One end of a circuit board reads thermocouple signals below a microvolt, and needs a cover against mains hum and draughts, 200 a year. Measured from the cover's centre on the instrument's steel floor, two M3 standoffs at (0, ±53) end at z = 28.5. The board is 90 mm wide, centred on y = 0, with its top at z = 10.1; it comes in from the −x side, ends at x = 13, and its last 40 mm must be covered. Six thin thermocouple leads, up to 1.5 mm thick, arrive from the +x side near y = 20, close to the floor.

Steel screens against both electric and magnetic hum, and the floor already closes the underside, so a five-sided box is enough. It is galvanised steel of 1.52 mm, cut by laser, bent four times and deburred.

The box is 62 x 126 mm and 30 mm high. It covers 42 mm of the board, and its length leaves room for the standoffs beside the 90 mm board. Its top rests on them, held through two 3.4 mm holes, while the walls end 0.5 mm above the floor, so bending scatter can't lift it off its seats.

The −x wall has a cut-out 92 mm wide, up to z = 11.6. That clears the board by 1 mm at each side and 1.5 mm on top, which keeps the draught small there. Under the board, however, the cut-out has to stay open for 8.5 mm down to the floor, as the cover is lowered over the board, and this would let draughts in. So a strip of soft self-adhesive silicone foam, 90 mm long, 10 mm wide and 10 mm high, comes with each cover and is stuck to the floor in line with this wall before the board is fitted; the board then squeezes it by 1.5 mm and shuts the gap. The strip is bought, so the program below draws the cover alone. In the +x wall a notch of 20 x 8 mm at y = 20 lets the six leads in side by side.

The part in CadQuery (millimetres):

```python
"""Board shield. Keeps hum and draughts off the converters and their cold junctions"""

import cadquery as cq

T, R = 1.52, 1.5                                    # sheet, inside radius of all bends
BEND, SEAM = R + T, 0.5                             # seams leave room for the brake's scatter
CLEAR = {2: 2.2, 3: 3.4, 4: 4.5}
BOARD_SIZE = (130, 90)
BOARD_T = 1.6
STANDOFF_H = 10
SHIELD_L = 62
SHIELD_W = 126
SHIELD_H = 30
SHIELD_SCREWS = [(0, -53), (0, 53)]
NOTCH_Y, NOTCH_W, NOTCH_H = 20, 20, 8               # the thermocouples' leads enter the shield


def strip(plane, span, depth, length):
    """Sheet bent up at both ends of the span, and drawn out to both sides of the plane."""
    x = span / 2
    return (
        cq.Workplane(plane)
        .moveTo(-x, depth)
        .lineTo(-x, BEND)
        .tangentArcPoint((BEND, -BEND))
        .lineTo(x - BEND, 0)
        .tangentArcPoint((BEND, BEND))
        .lineTo(x, depth)
        .lineTo(x - T, depth)
        .lineTo(x - T, BEND)
        .tangentArcPoint((-R, -R))
        .lineTo(-x + BEND, T)
        .tangentArcPoint((-R, R))
        .lineTo(-x + T, depth)
        .close()
        .extrude(length / 2, both=True)
    )


def box(width, height, depth):
    """Sheet with its base on z = 0 and four flanges, two of which lap the edges of the others."""
    body = cq.Workplane()
    for plane, span, base, flange in (("XZ", width, height, height - 2 * (T + SEAM)), ("YZ", height, width, width)):
        x, y = (span - T) / 2, (BEND + depth) / 2
        flanges = (
            cq.Workplane(plane)
            .pushPoints([(-x, y), (x, y)])
            .rect(T, depth - BEND)
            .extrude(flange / 2, both=True)
        )
        bent = strip(plane, span, depth, base - 2 * BEND).union(flanges)
        body = body.union(bent) if body.objects else bent
    return body


shield = (
    box(SHIELD_L, SHIELD_W, SHIELD_H - SEAM)
    .rotate((0, 0, 0), (1, 0, 0), 180)
    .translate((0, 0, SHIELD_H))
)

# bridges the board; a foam strip on the floor shuts the gap below it
shield = shield.cut(
    cq.Workplane(origin=(-SHIELD_L / 2, 0, 0))
    .box(2 * T, BOARD_SIZE[1] + 2, STANDOFF_H + BOARD_T, centered=(True, True, False))
)
shield = shield.cut(
    cq.Workplane(origin=(SHIELD_L / 2, NOTCH_Y, 0))
    .box(2 * T, NOTCH_W, NOTCH_H, centered=(True, True, False))
)

shield = (
    shield.faces(">Z")
    .workplane(origin=(0, 0, SHIELD_H))
    .pushPoints(SHIELD_SCREWS)
    .hole(CLEAR[3])
)

result = shield
```
